- Joins a robot hand to the post of its stand; the hand must come off without being opened.
- Heights count from the post's top face, 31 mm across. Its spigot is 21.96 mm across and 10.5 mm high, with four radial M3 threads at 6 mm height, 90° apart.
- The hand's wrist face lies at 14 mm. It has a 20 H7 recess 3 mm deep, four M3 threads 6.5 mm deep on a 30 mm circle, midway between the radial ones, and a 3 mm dowel hole on that circle toward the palm.
- A 9.5 mm plug on a 5 mm lead passes through the middle. The post's cable bore is 12 mm, and no screw may reach into it.
- Load: a 1 kg hand, and 0.7 kg held 165 mm off the axis, about 1.1 N m.
- One for each of 200 stands a year.

The load is small, so access and alignment shape this part. I turn it from 6061 at 40 mm across, then mill the holes.

Below, a 22 mm socket, 11 mm deep, slips over the spigot. Above, a pilot of 19.96 mm stands 2.5 mm high and centres the hand. A 12 mm bore passes the plug.

Four M3 × 16 screws go up into the wrist with their heads sunk 3.5 mm, so they clear the post. They grip 10.5 mm and reach 5.5 mm into the hand. A pressed dowel fixes the heading, and a 2.8 mm hole below it lets it be driven out.

Four radial screws hold the collar on the post. Their flat seats lie 18.6 mm from the axis. From 18.2 mm a 12 mm screw of exact length would end at 6.2 mm, just short of the cable bore. But such a screw may be 0.35 mm too long, and would then reach 0.15 mm into the bore. From 18.6 mm the longest screw ends at 6.25 mm, and a button head, 1.65 mm high, stands 0.25 mm proud. Undoing these four frees the hand.

The model, in FreeCAD:

```python
"""Collar."""

import math

import FreeCAD as App
import Part
from FreeCAD import Vector

FREE_HOLE, HEAD_ROOM = {1.6: 1.8, 2: 2.2, 2.2: 2.4, 3: 3.4, 4: 4.5}, {1.6: 3.2, 2: 4.2, 3: 6}  # by the screw's diameter
LEAD_IN, HALF_GAP = 0.3, 0.02  # chamfer of bores and spigots; play a side of pilots
POST_SPIGOT_D = 22
POST_SPIGOT_H = 10.5
CABLE_BORE = 12
COLLAR_D, COLLAR_H, COLLAR_SCREW_Z, COLLAR_SPOT, COLLAR_SPOT_D = 40, 14, 6, 18.6, 6.2  # the seats keep the longest M3 x 12 out of the cable bore
WRIST_PILOT_D, WRIST_PILOT_H, WRIST_CIRCLE, WRIST_DOWEL = 20, 2.5, 30, 3  # wrist face: 20 H7, four M3 on 30, dowel 3
PRESS = 0.02
Z = Vector(0, 0, 1)


def polar(r, degrees):
    return r * math.cos(math.radians(degrees)), r * math.sin(math.radians(degrees))


def bore(body, at, along, d, depth):
    return body.cut(Part.makeCylinder(d / 2, depth, at, along))


def turned(points):
    """A body of revolution about z from (radius, z) corners."""
    outline = Part.makePolygon([Vector(x, 0, z) for x, z in [*points, points[0]]])
    return Part.Face(outline).revolve(Vector(0, 0, 0), Z, 360)


WRIST_BOLTS = [polar(WRIST_CIRCLE / 2, 45 + 90 * k) for k in range(4)]
WRIST_PIN = (0, -WRIST_CIRCLE / 2)
RADIAL = [Vector(*polar(1, 90 * k), 0) for k in range(4)]
COLLAR_GRIP, DOWEL_SUNK = 10.5, 4

r, pilot, socket = COLLAR_D / 2, WRIST_PILOT_D / 2 - HALF_GAP, POST_SPIGOT_D / 2
collar = turned([(socket + LEAD_IN, 0), (r - 0.5, 0), (r, 0.5), (r, COLLAR_H), (pilot, COLLAR_H), (pilot, COLLAR_H + WRIST_PILOT_H - LEAD_IN), (pilot - LEAD_IN, COLLAR_H + WRIST_PILOT_H),
                 (CABLE_BORE / 2, COLLAR_H + WRIST_PILOT_H), (CABLE_BORE / 2, POST_SPIGOT_H + 0.5), (socket, POST_SPIGOT_H + 0.5), (socket, LEAD_IN)])
for at in WRIST_BOLTS:
    collar = bore(collar, Vector(*at, 0), Z, FREE_HOLE[3], 20)
    collar = bore(collar, Vector(*at, 0), Z, HEAD_ROOM[3], COLLAR_H - COLLAR_GRIP)
collar = bore(collar, Vector(*WRIST_PIN, COLLAR_H), -Z, WRIST_DOWEL - PRESS, DOWEL_SUNK)
collar = bore(collar, Vector(*WRIST_PIN, 0), Z, WRIST_DOWEL - 0.2, COLLAR_H)
for way in RADIAL:
    collar = bore(collar, way * r + Z * COLLAR_SCREW_Z, -way, FREE_HOLE[3], r - socket + 1)
    collar = bore(collar, way * COLLAR_SPOT + Z * COLLAR_SCREW_Z, way, COLLAR_SPOT_D, 5)

result = collar
Part.show(result)
```
